Job: close the top of the cup that holds a mower's blade motor, and let its lead out. Rain can drip on it, and the motor shakes it at 3,000 rpm.

Datum: the cup's top face and its axis.
- Cup wall: 62 mm outside, 57.2 inside.
- Three bosses level with the top face, at radius 34, at 90, 215 and 325 degrees, with 2.3 mm pilots for 2.9 mm screws.
- Gasket on the wall: foam 1.5 mm thick, to be squeezed to 1.0 and no further.
- Motor: 48 mm across, its top at -3.
- Lead: 5 mm, leaving at x = -12, y = -8. Its fitted plug needs an 18 mm hole, which a split grommet then fills.
- Above, the space is free up to 10 mm.

We need 20,000 a year, one per mower.

The gasket needs a flat, stiff lid between only three screws, and the motor warms it. That points to glass-filled nylon, moulded 2.4 mm thick and fed at the middle.

The plate is a 64 mm disc with three ears of 4 mm radius. Its underside stands at +1. Under each ear a 1 mm land meets the cup's boss, so a tight screw lands on plastic and the foam stays at 1.0 mm everywhere.

A ring of 56.8 mm, with a 1.6 mm wall, reaches 2 mm into the cup. It centres the cap with 0.2 mm of play each side, backs up the foam from inside and stiffens the plate. It ends 1 mm above the motor.

The 18 mm hole lies at the lead's place, 3.4 mm inside the ring, so the grommet has flat plate all round.

CAD program (FreeCAD, mm):

```python
"""Cup cap. The cup's top face lies at z = 128, and its axis at x = 0, y = -164."""

import FreeCAD as App
import Part
from FreeCAD import Vector

THIN = 2.4
SMALL_CLEAR = 3.3
DISC_Y = -164.0
CUP_D = 62.0
CUP_TOP = 128.0
CAP_GASKET = 1.0
CUP_SCREW_R, CUP_SCREW_ANGLES, CUP_LEAD, CUP_LEAD_HOLE = 34.0, (90, 215, 325), (-12.0, -8.0), 18.0  # the hole passes the motor's plug


def peg(at, diameter, start, end):
    """An upright cylinder between the heights start and end."""
    return Part.makeCylinder(diameter / 2, end - start, Vector(at[0], at[1], start))


def cup_screws(diameter, start, end):
    """A peg at each cup screw, with its seam toward the cup's axis."""
    first = peg((-CUP_SCREW_R, DISC_Y), diameter, start, end)
    return [first.rotated(Vector(0, DISC_Y, 0), Vector(0, 0, 1), angle - 180) for angle in CUP_SCREW_ANGLES]


centre, under = (0, DISC_Y), CUP_TOP + CAP_GASKET

# the disc's seam is turned into the first screw's ear
disc = peg(centre, CUP_D + 2, under, under + THIN).rotated(Vector(0, DISC_Y, 0), Vector(0, 0, 1), CUP_SCREW_ANGLES[0])
plate = disc.multiFuse(cup_screws(8, under, under + THIN)).removeSplitter()

ring = peg(centre, CUP_D - 2 * THIN - 0.4, CUP_TOP - 2, under).cut(peg(centre, CUP_D - 2 * THIN - 3.6, CUP_TOP - 2, under))
inside = peg(centre, CUP_D + 2, CUP_TOP, under)
lands = [land.cut(inside) for land in cup_screws(7.6, CUP_TOP, under)]  # lands that set the gasket's squeeze
cap = plate.multiFuse([ring] + lands).removeSplitter()

for hole in cup_screws(SMALL_CLEAR, CUP_TOP, under + THIN):
    cap = cap.cut(hole)
cap = cap.cut(peg((CUP_LEAD[0], DISC_Y + CUP_LEAD[1]), CUP_LEAD_HOLE, under, under + THIN))

result = cap.removeSplitter()
Part.show(result)
```
